- Floating body of a small uncrewed boat; 60 a year, all tooling for the boat under EUR 30,000.
- The laden boat weighs 120 kg, this body included, and must float with its cockpit swamped.
- Room: 2.5 m long, 1.1 m wide.
- Datum: outer face of the transom, on the centreline, at deck level.
- The outboard's bracket grips a transom 75 mm thick with parallel faces. Six bolts pass it in 25 mm sleeves, 20 mm to each side, at 55, 97 and 210 mm down. A 16 mm drain passes 28 mm to starboard, 155 mm down.
- Thrust of 245 N acts 560 mm down, ahead or astern.
- A battery tray, 460 mm wide and 382 mm long, lies flat on the cockpit floor from 170 mm forward.
- An instrument case of 500 x 300 x 250 mm stands amidships.
- A 160 x 90 mm control box hangs on the cockpit's front wall.
- A foredeck plate, 560 mm wide and 329 mm long, is welded over the cockpit's front end, from 1340 mm forward.
- An antenna screws into the bow, 1718 mm forward. A cable gland on the centreline and a breather 40 mm to port screw into the cockpit's front wall, 60 mm down. All three are M12.
- Three cable clips are screwed to the cockpit's port wall, 330, 640 and 950 mm forward and 110 mm down.
- Gravel, sun, salt water.

Floating when swamped asks for closed volume round the cockpit, so the hull is a double skin with room for foam between. At 60 a year, rotational moulding in HDPE makes that in one piece from one mould, and the material takes gravel without chipping.

The wall is 6 mm. Powder must reach every corner and the part must leave the mould, so the main edges have radii of 14 mm and more, the corners behind the transom about 50 mm, and the cockpit's side walls lean 2 degrees. The transom's two faces stand upright, because the bracket needs them parallel.

The hull is 2.27 m long and 0.98 m wide, with a V bottom of about 7 degrees. Two sponsons run 222 mm past the transom and float the stern under the outboard. The cockpit floor lies 298 mm below the deck, which takes the case's height. A rib along the middle of the floor stands 6 mm high, and 7.5 mm under the front of the case, so a flat-bottomed case would rock on it by about 3 degrees to each side. Two HDPE strips, 10 mm thick, 30 mm wide and 600 mm long, are therefore welded to the floor 120 mm to each side of the centreline, once the hull is foamed. They carry the case 2.5 mm clear of the rib, and its top stays 38 mm below the deck.

All holes are drilled after moulding, among them six for the sleeves, the drain, three 25 mm ports for pouring foam, and a 6 mm vent in the stem.

The model, in CadQuery:

```python
"""Hull. x runs to starboard, y forward from the transom's outer face and z up; the brief's datum lies at z = 700."""

import math
import cadquery as cq

DECK = 700
KEEL = 320  # 380 deep, the short-shaft transom height
WALL = 6
BEAM = 487  # half
KNUCKLE = 587
HULL_SECTION = [(-60, KEEL - 8, 0), (348, KEEL + 45, 56), (BEAM + 16, KNUCKLE, 85), (438, DECK + 19, 0), (-60, DECK + 19, 0)]
SHEER_PLAN = [(BEAM - 32, -300, 0), (BEAM, -38, 850), (BEAM, 1045, 2250), (BEAM - 70, 1513, 620), (-90, 2190, 0)]
STEM_R, SHOULDER_R, SPONSON_R, BAY_R, EDGE_R, BILGE_R = 45, 35, 16, 18, 14, 20
SPONSON_SIDE = [(56, DECK + 54, 0), (-230, 626, 56), (-200, 474, 56), (20, KEEL - 80, 0)]
TRANSOM_HALF, TRANSOM_T, SPONSON_LEAN, BAY_CORNER = 400, 75, 6, 50
LEDGE = 638
WELL_HALF, WELL_R = 317, 20
WELL_PLAN = [(WELL_HALF, -30, 0), (WELL_HALF, 1060, 1700), (282, 1363, 105), (-62, 1700, 0)]
WELL_SECTION = [(-85, LEDGE - 20, 0), (-25, LEDGE - 20, 0), (72, DECK - 4, 25), (113, DECK + 5, 0), (113, DECK + 30, 0), (-85, DECK + 30, 0)]
RAMP_START, RAMP_END, RAMP_ANGLE = 1325, 1668, 9.3
RAMP_TOP = LEDGE + (RAMP_END - RAMP_START) * math.tan(math.radians(RAMP_ANGLE))
LEDGE_SIDE = [(-60, DECK + 5, 0), (180, DECK - 6, 300), (376, LEDGE, 300), (RAMP_START, LEDGE, 100), (RAMP_END, RAMP_TOP, 20), (RAMP_END + 40, RAMP_TOP + 23, 0)]
FLOOR = 402
COCKPIT_HALF, COCKPIT_FRONT, COCKPIT_LEVEL, COCKPIT_DRAFT = 292, 1535, 640, 2  # walls without undercut
COCKPIT_PLAN = [(0, 33, 150), (COCKPIT_HALF, 158, 60), (COCKPIT_HALF, 1080, 850), (254, 1320, 200), (100, COCKPIT_FRONT, 40)]
FLOOR_PLAN = [(246, 0, 0), (246, 565, 1400), (173, 1316, 620), (-30, 1685, 0)]
FLOOR_SECTION = [(-280, FLOOR, 0), (0, FLOOR, 30), (180, FLOOR + 126, 0), (180, DECK + 60, 0), (-280, DECK + 60, 0)]
KEELSON = (13, 6, 650, 1470)  # half width, height, from, to
KEELSON_BEAD = (5, 1.5, 1060, 1380)
STRIP_X, STRIP_W, STRIP_T, STRIP_FROM, STRIP_TO = 120, 30, 10, 700, 1300  # carry the instrument case clear of the keelson
RIDGE_HALF, RIDGE_FLANK = 27, 16
BOW_RIDGE = (RIDGE_HALF - 3, 2, RAMP_END + 34, 1915)
PORT_D, PORT_X, PORT_Y, FILL_Y = 25, 150, 300, 260  # foam ports under the tray and the foredeck
ANTENNA_Y, VENT_D = 1718, 6
BULKHEAD_Z = 640
BREATHER_X = -40
STEM_AT, STEM_RAKE = (1961.1, 490), 49.4
DRAIN_X = 28
DRAIN_Z = 545
DRAIN_D = 16
PILOT = 3.2  # for 4.2 tapping screws
FOREDECK_Y = 1340
CONTROL_Z = 560
CONTROL_EARS = [(sx * 48, sy * 53) for sx in (1, -1) for sy in (1, -1)]
CLIP_Z, CLIP_YS = 590, (330, 640, 950)
BOLT_X = 20
BOLT_DEEP = 490
BOLT_LOW = 603
BOLT_HIGH = 645
SUNK_BOLTS = [(x, z) for z in (BOLT_HIGH, BOLT_DEEP) for x in (-BOLT_X, BOLT_X)]
PAD_BOLTS = SUNK_BOLTS + [(x, BOLT_LOW) for x in (-BOLT_X, BOLT_X)]
SPACE = 6000  # wider than the whole boat


def line_through(rows, close=False):
    """A wire of straights through rows (u, v, corner radius)."""
    points, edges, count = [cq.Vector(r[0], r[1], 0) for r in rows], [], len(rows)
    corners = []
    for k, (p, row) in enumerate(zip(points, rows)):
        radius = row[2] if len(row) > 2 and (close or 0 < k < count - 1) else 0
        if not radius:
            corners.append((p, None, p))
            continue
        a, b = (points[k - 1] - p).normalized(), (points[(k + 1) % count] - p).normalized()
        half = a.getAngle(b) / 2
        reach = radius / math.tan(half)
        corners.append((p + a * reach, p + (a + b).normalized() * (radius * (1 / math.sin(half) - 1)), p + b * reach))
    for k, (start, middle, end) in enumerate(corners):
        if middle is not None:
            edges.append(cq.Edge.makeThreePointArc(start, middle, end))
        if (close or k < count - 1) and (corners[(k + 1) % count][0] - end).Length > 1e-6:
            edges.append(cq.Edge.makeLine(end, corners[(k + 1) % count][0]))
    return cq.Wire.assembleEdges(edges)


def grown(rows, grow):
    """The closed rows (u, v, corner radius), moved outward all round by grow."""
    area = sum(a[0] * b[1] - b[0] * a[1] for a, b in zip(rows, rows[1:] + rows[:1]))
    rows = rows if area > 0 else rows[::-1]
    moved = []
    for before, row, after in zip(rows[-1:] + rows[:-1], rows, rows[1:] + rows[:1]):
        p = cq.Vector(row[0], row[1], 0)
        a = (p - cq.Vector(before[0], before[1], 0)).normalized()
        b = (cq.Vector(after[0], after[1], 0) - p).normalized()
        p = p + cq.Vector(a.y + b.y, -a.x - b.x, 0) * (grow / (1 + a.dot(b)))
        radius = row[2] if len(row) > 2 else 0
        moved.append((p.x, p.y, radius and radius + math.copysign(1, a.cross(b).z) * grow))
    return moved


def outline(rows, grow=0):
    """The sketch inside rows (u, v, corner radius), grown all round by grow."""
    return cq.Sketch().face(line_through(grown(rows, grow), close=True))


def both_sides(rows):
    """An outline from its starboard half."""
    return rows + [(-r[0], *r[1:]) for r in rows[::-1] if r[0]]


def slab(rows, low, high):
    return cq.Workplane("XY", origin=(0, 0, low)).placeSketch(outline(rows)).extrude(high - low)


X, Y, Z = cq.Vector(1, 0, 0), cq.Vector(0, 1, 0), cq.Vector(0, 0, 1)


def along_plan(section, plan):
    """The solid that a cross-section sweeps along a line in plan, and its mirror image."""
    start = cq.Vector(plan[0][0], plan[0][1], 0)
    way = (cq.Vector(plan[1][0], plan[1][1], 0) - start).normalized()
    starboard = cq.Workplane("YZ").rect(SPACE, SPACE).extrude(SPACE / 2)
    return (
        cq.Workplane(cq.Plane(start, cq.Vector(way.y, -way.x, 0), way * -1))
        .placeSketch(section)
        .sweep(cq.Workplane(obj=line_through(plan)), transition="transformed")
        .intersect(starboard)
        .mirror("YZ", union=True)
    )


def across(sketch):
    """A side profile (y, z) drawn through the whole beam."""
    return cq.Workplane("YZ", origin=(-700, 0, 0)).placeSketch(sketch).extrude(1400)


def folds(body, angle):
    """The edges whose faces meet at more than angle."""
    owners = {}
    for face in body.faces().vals():
        for edge in face.Edges():
            owners.setdefault(edge.hashCode(), (edge, []))[1].append(face)
    found = []
    for edge, faces in owners.values():
        if len(faces) == 2:
            a, b = [face.normalAt(edge.positionAt(0.5)) for face in faces]
            if a.getAngle(b) > math.radians(angle):
                found.append(edge)
    return found


def seam(body, tool):
    """The sharp edges round the mouth of the cut that tool has made."""
    skin = tool.shells().val()
    return [e for e in folds(body, 3) if skin.distance(cq.Vertex.makeVertex(*e.positionAt(0.5).toTuple())) < 0.01]


def ridge(half, high, start, end, base, w):
    """A low rib along the centreline, with sloping flanks and ends."""
    inset = w * math.tan(math.radians(RIDGE_FLANK / 2))
    top = cq.Sketch().rect(2 * (half - inset), end - start - 2 * inset).vertices().fillet(half / 2).reset()
    return (
        cq.Workplane("XY", origin=(0, (start + end) / 2, base + high - w))
        .placeSketch(top)
        .extrude(-(high + WALL + 2 - w), taper=RIDGE_FLANK - 90)
    )


def drafted(z):
    return (z - COCKPIT_LEVEL) * math.tan(math.radians(COCKPIT_DRAFT))


def cockpit_form(w):
    top = DECK + 40
    plan = both_sides([r[:2] for r in COCKPIT_PLAN])
    low, high = [[cq.Vector(r[0], r[1], z) for r in grown(plan, w + drafted(z))] for z in (FLOOR - 30, top)]
    walls = [[low[k - 1], low[k], high[k], high[k - 1]] for k in range(len(low))]
    faces = [cq.Face.makeFromWires(cq.Wire.makePolygon(points, close=True)) for points in [low, high] + walls]
    form = cq.Workplane(obj=cq.Solid.makeSolid(cq.Shell.makeShell(faces)))
    # the clamp land is parallel to the transom
    form = form.intersect(cq.Workplane("XZ", origin=(0, TRANSOM_T - w, 0)).rect(SPACE, SPACE).extrude(-SPACE / 2))
    for x, y, radius in COCKPIT_PLAN:
        upright = form.edges().filter(lambda e: abs(e.tangentAt(0.5).z) > 0.9).vals()
        marks = [cq.Vertex.makeVertex(side * (x or 110), y, DECK) for side in (1, -1)]
        form = form.newObject([min(upright, key=mark.distance) for mark in marks]).fillet(radius + w)
    bottom = along_plan(outline(FLOOR_SECTION, w), FLOOR_PLAN)
    form = form.intersect(bottom)
    return form.newObject(seam(form, bottom)).fillet(BILGE_R + w)


def well_form(w):
    """The hollow between the gunwales, down to the ledge, the stern deck and the foredeck's ramp."""
    form = along_plan(outline(WELL_SECTION, w), WELL_PLAN)
    form = form.union(slab(both_sides([(275, -40), (275, 1080), (243, 1335), (15, 1560)]), LEDGE - 40, DECK + 58))
    ledge = across(outline(LEDGE_SIDE + [(RAMP_END + 40, DECK + 200), (-60, DECK + 200)], w))
    form = form.intersect(ledge)
    edges = [e for e in seam(form, ledge) if e.positionAt(0.5).z < DECK - 2 and e.positionAt(0.5).y > 0]
    return form.newObject(edges).fillet(WELL_R + min(w, WALL))


def stern_bay(w):
    """The room between the two sponsons, behind the transom."""
    lean = math.tan(math.radians(SPONSON_LEAN))
    return (
        cq.Workplane("XZ", origin=(0, w, 0))
        .placeSketch(outline(both_sides([(TRANSOM_HALF + 60 * lean, DECK + 60), (TRANSOM_HALF - 500 * lean, DECK - 500)]), w))
        .extrude(400)
        .faces(">Y")
        .edges("not |X")
        .fillet(BAY_CORNER + 0.9 * w)  # draws the wall about 0.2 thicker in this corner, where powder settles thin
    )


def hull_form(w):
    """The hull's outside (w = 0), or the room inside its skin (w = WALL)."""

    def on_stem(e):
        middle = e.positionAt(0.5)
        return all(abs(e.positionAt(t).x) < 1e-4 for t in (0, 0.5, 1)) and middle.z < DECK - w - 1 and middle.y > -200

    form = along_plan(outline([(x - BEAM, z, r) for x, z, r in HULL_SECTION], -w), SHEER_PLAN)
    form = form.intersect(cq.Workplane("XY", origin=(0, 0, DECK - w)).rect(SPACE, SPACE).extrude(-SPACE / 2))
    form = form.edges().filter(on_stem).fillet(STEM_R - w)
    form = form.faces(">Z").edges().filter(lambda e: e.positionAt(0.5).y > -255).fillet(SHOULDER_R - w)
    bay = stern_bay(w)
    form = form.cut(bay)
    edges = [e for e in seam(form, bay) if max(e.positionAt(0).y, e.positionAt(1).y) > -250]
    form = form.newObject(edges).fillet(BAY_R - w)
    stern = across(outline(SPONSON_SIDE + [(-500, KEEL - 60), (-500, DECK + 55)], w))
    form = form.cut(stern)
    form = form.newObject(seam(form, stern)).fillet(SPONSON_R - w)
    cockpit = cockpit_form(w)
    form = form.cut(well_form(w)).cut(cockpit)
    form = form.newObject(seam(form, cockpit)).fillet(EDGE_R - w)
    return (
        form.union(ridge(*KEELSON, FLOOR, w))
        .union(ridge(*KEELSON_BEAD, FLOOR + KEELSON[1], w))
        .union(ridge(*BOW_RIDGE, DECK, w))
    )


CONTROL = cq.Plane(cq.Location(cq.Vector(0, COCKPIT_FRONT + drafted(CONTROL_Z), CONTROL_Z), X, 90 - COCKPIT_DRAFT))
FOREDECK = cq.Plane(cq.Location(cq.Vector(0, FOREDECK_Y, LEDGE + (FOREDECK_Y - RAMP_START) * math.tan(math.radians(RAMP_ANGLE))), X, RAMP_ANGLE))
CLIPS = [cq.Plane(cq.Location(cq.Vector(-COCKPIT_HALF - drafted(CLIP_Z), y, CLIP_Z), Y, 90 - COCKPIT_DRAFT)) for y in CLIP_YS]
FOAM_PORTS = [
    (cq.Vector(-PORT_X, PORT_Y, FLOOR), Z * -1),
    (cq.Vector(PORT_X, PORT_Y, FLOOR), Z * -1),
    (FOREDECK.toWorldCoords((0, FILL_Y, 0)), FOREDECK.zDir * -1),
]
STEM_WAY = cq.Vector(0, -math.cos(math.radians(STEM_RAKE)), math.sin(math.radians(STEM_RAKE)))
ANTENNA = cq.Vector(0, ANTENNA_Y, DECK + BOW_RIDGE[1])
BULKHEAD_GLAND, BREATHER = [CONTROL.toWorldCoords((x, BULKHEAD_Z - CONTROL_Z, 0)) for x in (0, BREATHER_X)]
HULL_THREADS = [(ANTENNA, Z * -1, 12, 14), *[(at, CONTROL.zDir * -1, 12, 14) for at in (BULKHEAD_GLAND, BREATHER)]]
HULL_HOLES = [  # mouth, direction, diameter, depth
    *[(cq.Vector(x, 0, z), Y, PORT_D, TRANSOM_T + 1) for x, z in PAD_BOLTS],
    (cq.Vector(DRAIN_X, 0, DRAIN_Z), Y, DRAIN_D, TRANSOM_T + 1),
    *[(at, way, PORT_D, 14) for at, way in FOAM_PORTS],
    (cq.Vector(0, *STEM_AT), STEM_WAY, VENT_D, 14),
    *[(clip.origin, clip.zDir * -1, PILOT, 14) for clip in CLIPS],
    *[(CONTROL.toWorldCoords((x, y, 0)), CONTROL.zDir * -1, PILOT, 14) for x, y in CONTROL_EARS],
]


def hull_bores():
    return [cq.Solid.makeCylinder(d / 2, depth + 1, at - way, way) for at, way, d, depth in HULL_HOLES + HULL_THREADS]


hull = hull_form(0).cut(hull_form(WALL)).cut(cq.Compound.makeCompound(hull_bores()))
for side in (1, -1):  # the case's strips, welded on after foaming; drawn 1 mm into the skin, so that they join it
    inner, outer = side * (STRIP_X - STRIP_W / 2), side * (STRIP_X + STRIP_W / 2)
    hull = hull.union(slab([(inner, STRIP_FROM), (outer, STRIP_FROM), (outer, STRIP_TO), (inner, STRIP_TO)], FLOOR - 1, FLOOR + STRIP_T))

result = hull
```
